Please design the small gear on the shaft of a 385 motor. A robot vacuum has three such motors, two for its wheels and one for its main brush, and the same pinion should fit all: 600,000 a year.

It has 12 teeth of module 0.5 and 20 degrees pressure angle. It meets nylon wheels of 48 teeth at 15 mm between centres, and of 64 teeth at 19 mm. The wheels' teeth are just under 4 mm wide and are cut with a profile shift of −0.3 modules.

The shaft is 2.3 mm across and knurled, with a flat 0.85 mm from its axis. On the wheel motors the flat starts 1.4 mm outside the pinion's inner end and runs on to the tip.

Peak torque is 0.016 N m, and speed reaches 8,200 rpm. There is no grease to rely on, and the pinion may neither slip nor creep along the shaft.

Acetal runs well dry against nylon, and 600,000 pieces call for a mould; teeth and bore lie in the same half, so they stay concentric.

With 12 teeth an unshifted profile would be undercut. A shift of +0.3 modules avoids that and matches the wheels' −0.3, so the centre distances hold.

The pinion is 4.4 mm long, a little more than the wheels' width, so some axial error costs no contact. At peak the teeth carry 0.016 / 0.003 = 5.3 N, or about 9 MPa at the root (3.8 mm of contact, form factor 0.3).

The bore is 2.24 mm, which grips the knurl by 0.06. The outer 3 mm of its length have a flat to match the shaft's; that drives, so the press fit only has to stop creep. Between bore and tooth root 1.4 mm of wall remain.

CAD program (build123d, mm):

```python
"""Wheel pinion."""

import math
from build123d import *

def polar(radius, angle, centre=(0, 0)):
    return centre[0] + radius * math.cos(math.radians(angle)), centre[1] + radius * math.sin(math.radians(angle))


DRAFT = 0.6
SHALLOW = 3  # walls no deeper than this go without draft
LEAD_IN = 0.3
WHEEL_STAGES = ((0.8, 43, 12), (0.7, 48, 12), (0.5, 48, 12))  # module, wheel, pinion, from the axle to the motor
PINION_W, PINION_SHIFT, BACKLASH = 4.4, 0.3, 0.16  # shift and backlash in modules
MOTOR_SHAFT_D = 2.3
MOTOR_FLAT = 0.85
KNURL_GRIP = 0.06


def lean(height):
    """What the draft takes off one side over that height."""
    return height * math.tan(math.radians(DRAFT))


def oblong(x0, x1, y0, y1, r=0):
    with BuildSketch() as sketch:
        with Locations(((x0 + x1) / 2, (y0 + y1) / 2)):
            Rectangle(abs(x1 - x0), abs(y1 - y0))
        if r:
            fillet(sketch.vertices(), r)
    return sketch.sketch


def outline(points, r=0):
    points = list(points)
    clockwise = sum(a[0] * b[1] - a[1] * b[0] for a, b in zip(points, points[1:] + points[:1])) < 0
    with BuildSketch() as sketch:
        Polygon(*(points[::-1] if clockwise else points), align=None)
        if r:
            fillet(sketch.vertices(), r)
    return sketch.sketch


def pad(sketches, start, end, draft=DRAFT, plane=Plane.XY, mode=Mode.ADD):
    """Extrudes sketches from one level to another; a deep one narrows on its way by the draft."""
    way = plane.z_dir * (end - start)
    faces = [f for s in (sketches if isinstance(sketches, list) else [sketches]) for f in (plane.offset(start) * s).faces()]
    faces = [f if f.normal_at().dot(way) > 0 else -f for f in faces]
    return extrude(faces, way.length, taper=draft if way.length > SHALLOW + 0.01 else 0, mode=mode)


def seat(d, mouth, floor, at=(0, 0), plane=Plane.XY):
    """A bore that grips with a straight land at its floor, and opens to a lead-in at its mouth."""
    way, r, open_r = math.copysign(1, floor - mouth), d / 2, d / 2 + lean(abs(floor - mouth) - SHALLOW)
    profile = [(0, mouth), (open_r + LEAD_IN, mouth), (open_r, mouth + way * LEAD_IN), (r, floor - way * SHALLOW), (r, floor), (0, floor)]
    place = plane.location * Pos(*at)
    revolve(place * (Plane.XZ * outline(profile)), place.z_axis, mode=Mode.SUBTRACT)


def teeth(module, count, shift=0, turn=0):
    """An involute spur gear of 20 degrees pressure angle with a tooth on the x axis, turned by that many pitches."""
    pressure, pitch_r = math.radians(20), module * count / 2
    base, root, tip = pitch_r * math.cos(pressure), pitch_r + module * (shift - 1.25), pitch_r + module * (shift + 0.95)
    half = (math.pi / 2 + 2 * shift * math.tan(pressure) - BACKLASH / 2) / count + math.tan(pressure) - pressure
    radii = max(base, root), (max(base, root) + 2 * tip) / 3 - module / 2, tip
    rolls = [math.acos(min(base / r, 1)) for r in radii]
    flank = [(r, math.degrees(half - math.tan(a) + a)) for r, a in zip(radii, rolls)]
    with BuildSketch() as sketch:
        with BuildLine():
            for k in range(count):
                mid, foot = 360 * (k + turn) / count, flank[0][1]
                ThreePointArc(*[polar(r, mid - a) for r, a in flank])
                Line(polar(tip, mid - flank[2][1]), polar(tip, mid + flank[2][1]))
                ThreePointArc(*[polar(r, mid + a) for r, a in flank[::-1]])
                gap = [polar(radii[0], mid + foot), polar(radii[0], mid + 360 / count - foot)]
                if root < base:
                    ThreePointArc(gap[0], polar(root, mid + 180 / count), gap[1])
                else:
                    Line(*gap)
        make_face()
    return sketch.sketch


def pinion_teeth(module, count, start, end):
    pad(teeth(module, count, PINION_SHIFT, 0.5), start, end, 0)


with BuildPart() as pinion:
    pinion_teeth(WHEEL_STAGES[2][0], WHEEL_STAGES[2][2], 0, PINION_W)
    seat(MOTOR_SHAFT_D - KNURL_GRIP, 0, PINION_W)
    pad(oblong(MOTOR_FLAT, MOTOR_SHAFT_D / 2 + 0.4, -1.1, 1.1), PINION_W, PINION_W - SHALLOW)  # the flat that drives it

result = pinion.part
```
